On the back of an RF generator, a sprung plate round the output socket lets power on when the plug's nut pushes it in. A fixed guard must keep fingers from doing the same. Measure outward from the rear panel and sideways from the socket's axis.

- Sprung plate: 50 mm wide, from 19 mm below the axis to 29 mm above. Its outer face rests against the guard at 14.5 mm and moves inward from there.
- Socket: M29 thread, ending 21 mm out.
- Plug nut: a 32 mm hexagon that turns as it goes in, to as little as 10.1 mm from the panel.
- Fingers: one of 12 mm must not reach the plate's outer face, with the plug off.
- Support: four posts end 14.5 mm out, with M3 threads, 20.5 mm to each side and 13 mm up and down.
- Room: the control cable's connector starts 36 mm above the axis, and the case ends 27 mm below it. The mains inlet starts 32 mm to one side, and a water fitting 32 mm to the other.
- Yearly need: 800.

The opening has to admit a turning nut and refuse a finger. A 32 mm hexagon measures 37 mm over its corners, so a 39 mm bore passes it with 1 mm to spare. Round the bare M29 thread the same bore leaves a ring only 5 mm wide, and a 12 mm finger can't enter that.

The guard is a flat plate of 3 mm 5052, laser-cut and tumbled. It screws straight on to the four posts, and its back face then forms the sprung plate's outer stop. Without it the springs would push that plate off.

It is 54 x 58 mm and centred 5 mm above the axis, as the sprung plate is. It overhangs that plate by 2 mm at the sides and 5 mm above and below, so the outer face can't be pressed at an edge either. Top and bottom stay clear of the control connector and inside the case's height. The sides end nearly 5 mm short of the mains inlet and the water fitting.

Between the bore and each screw hole there is 3 mm of metal.

The model, in build123d:

```python
"""Interlock guard. Leaves a ring round the jack that takes the nut, but no finger.

The origin is on the socket's axis, at the guard's back face, 14.5 mm out from the rear panel; y points up and z outward.
"""

from build123d import *

CLEAR = {2.5: 2.9, 3: 3.4, 4: 4.5, 5: 5.5}
GUARD, GUARD_BORE, GUARD_RISE, GUARD_R = (54, 58, 3), 39, 5, 3  # the bore passes the corners of the plug's 32 nut
GUARD_POSTS = [(x, v) for v in (-13, 13) for x in (-20.5, 20.5)]
CUT = Mode.SUBTRACT
size = GUARD
bore = GUARD_BORE
post_hole = CLEAR[3]

with BuildPart() as plate:
    with BuildSketch():
        with Locations((0, GUARD_RISE)):
            RectangleRounded(*size[:2], GUARD_R)
        Circle(bore / 2, mode=CUT)
        with Locations(*GUARD_POSTS):
            Circle(post_hole / 2, mode=CUT)
    extrude(amount=size[2])

result = plate.part
```
